Design the rear end plate of a welded chassis. Datum: centre plane (x), floor (z).

- Inner walls 15 thick from x = ±105, outer walls 10 thick from ±275; tabs 40 high at z = 75. Each outer wall brings 16.6 kN with the load central.
- Deck 355 wide, underside z = 134. Side covers at z = 140, M5 at x = ±183 and ±279.5. Belly guard at z = 14, M5 at ±135 and ±255.
- A gearmotor lies across the chassis, axis 45.4 inside the plate's inner face, z = 74.5: 115 diameter from x = 20.5 to 94.5, then 100 to x = −101.5. A welded cover, 90 × 88, centred at x = 56.5 and hollowed 4 deep over 80 × 50, can close an opening.
- Hinge lugs: tabs 12 × 24 at x = ±187.5, z = 75.
- Cable socket: sleeve 54 × 9 at x = −20, z = 28.5; M5 at x = −39 and −1, z = 41.
- Gear guard: M5 at x = −205.5, z = 24 and 118.

300 a year.

Between outer and inner wall this plate is a cantilever. At the inner wall it sees 16.6 kN × 0.16 m = 2.7 kN m. A 10 mm plate, 120 mm high there and slotted for the tab, has a section modulus of about 23 cm³, so the nominal stress is 115 MPa. S355 leaves room for off-centre loads and the slots.

The gearmotor comes too close for a plain plate. Its 115 mm part reaches 12.15 mm past the inner face, more than the plate's thickness, so it gets a window of 80 × 78 mm. The 100 mm part reaches only 4.65 mm in. A milled pocket 7 deep clears it by 2.35 mm and keeps a 3 mm skin.

Laser-cut slots with 0.2 mm of play a side locate inner walls and lugs for welding, and a notch 6 deep takes the deck. The outer walls' slots are open at the plate's ends, so these walls are clamped flush with the ends while they are welded. The cover screws go into the edges, 11 mm deep. These and the face threads are made after welding.

CAD program (CadQuery, mm):

```python
"""Rear plate. Y is the height above the floor; Z = 0 is the inner face, and Z points out of the chassis."""

import cadquery as cq

CHASSIS_W, CHASSIS_L = 570, 445
DECK_W = 355
SKIRT_Z, DECK_Z, SIDE_Z = 14, 134, 140  # lower edge of the walls, underside of the deck, top of the side bays
END_T, OUTER_T = 10, 10
INNER_X, INNER_T, FACING = 105, 15, 1.5  # it carries all the gear centres, and is faced on both sides in the welded frame
TAB_Z, TAB_H, TAB_PLAY = 75, 40, 0.2  # locating tabs
BAY_X, OUTER_X = INNER_X + INNER_T - FACING, CHASSIS_W / 2 - OUTER_T  # the two sides of a wheel bay
END_Y = (CHASSIS_L - END_T) / 2
COVER_W, COVER_EDGE = (CHASSIS_W - DECK_W) / 2, 5.5
COVER_HOLES = [(x * (COVER_W / 2 - COVER_EDGE), y * END_Y) for y in (-1, 1) for x in (-1, 1)]
COVER_X = (CHASSIS_W - COVER_W) / 2
COVER_TAPS = [side * COVER_X + x for side in (1, -1) for x, _ in COVER_HOLES[:2]]
BELLY_TAPS = (-255, -135, 135, 255)
EDGE_TAP_DEPTH = 11
EDGE_BREAK = 0.5  # round the outer face, where a hand meets the cut edge
PINION_W = 41
PINION_PLAY = 0.5
PINION_Z = 74.5
NEEDLE_W = 17
BRACKET_ROOM = PINION_W + 2 * PINION_PLAY
BRACKET_L = BRACKET_ROOM + NEEDLE_W
SHIELD_X = BAY_X + BRACKET_L
SHIELD_FLANGE = 36
SHIELD_SCREWS = [(SHIELD_X + SHIELD_FLANGE - 8, z) for z in (24, 118)]
POCKET, POCKET_CORNER, POCKET_DEPTH = (136, 54), 8.5, 7  # room for the motor in each end plate
WINDOW, WINDOW_X = (80, 78), 56.5  # the output stage reaches through the plate, into a hollowed cover that is welded over it
POCKET_X = POCKET[0] / 2 - INNER_X
HINGE_Z = 75
LUG_X = 187.5
LUG_T = 12
LUG_TAB_H = 24
PLUG_X = -20
INLET_SCREWS = [(-19, 41), (19, 41)]
INLET_TAPS = [(PLUG_X + x, z) for x, z in INLET_SCREWS]
SLEEVE = (54, 9)
SLEEVE_Z = 28.5

END_TAPS = [(x, SIDE_Z, -1) for x in COVER_TAPS] + [(x, SKIRT_Z, 1) for x in BELLY_TAPS]  # x, edge, way in
FACE_TAPS = [(-x, z) for x, z in SHIELD_SCREWS]


def tab_points(x):
    return [(x, TAB_Z), (-x, TAB_Z)]


# outline, with the notches for the deck and the outer walls
plate = (
    cq.Workplane("XY")
    .pushPoints([(0, (SKIRT_Z + SIDE_Z) / 2)])
    .rect(CHASSIS_W, SIDE_Z - SKIRT_Z)
    .extrude(END_T)
    .pushPoints([(0, SIDE_Z)])
    .rect(DECK_W + 2 * TAB_PLAY, 2 * (SIDE_Z - DECK_Z))
    .cutBlind(END_T)
    .pushPoints(tab_points(OUTER_X + OUTER_T / 2))
    .rect(OUTER_T + 2 * TAB_PLAY, TAB_H + 2 * TAB_PLAY)
    .cutBlind(END_T)
    .faces(">Z")
    .edges()
    .chamfer(EDGE_BREAK)
)

# openings for the inner walls, the hinge lugs and the sleeve
plate = (
    plate.pushPoints(tab_points(INNER_X + INNER_T / 2))
    .rect(INNER_T + 2 * TAB_PLAY, TAB_H + 2 * TAB_PLAY)
    .cutBlind(END_T)
    .pushPoints([(LUG_X, HINGE_Z), (-LUG_X, HINGE_Z)])
    .rect(LUG_T + 2 * TAB_PLAY, LUG_TAB_H + 2 * TAB_PLAY)
    .cutBlind(END_T)
    .pushPoints([(PLUG_X, SLEEVE_Z)])
    .slot2D(SLEEVE[0] + 2 * TAB_PLAY, SLEEVE[1] + 2 * TAB_PLAY)
    .cutBlind(END_T)
)

window = (
    cq.Workplane("XY", origin=(WINDOW_X, PINION_Z, 0))
    .rect(*WINDOW)
    .extrude(END_T)
    .edges("|Z")
    .fillet(3)
)
pocket = (
    cq.Workplane("XY", origin=(POCKET_X, PINION_Z, 0))
    .rect(*POCKET)
    .extrude(POCKET_DEPTH)
    .edges("|Z")
    .fillet(POCKET_CORNER)
)
plate = plate.cut(window).cut(pocket)

for x, edge, way in END_TAPS:
    # the normal of XZ is -Y
    tap = cq.Workplane("XZ", origin=(x, edge, END_T / 2)).circle(5 / 2).extrude(-way * EDGE_TAP_DEPTH)
    plate = plate.cut(tap)

face_taps = cq.Workplane("XY").pushPoints(FACE_TAPS + INLET_TAPS).circle(5 / 2).extrude(END_T)

result = plate.cut(face_taps)
```
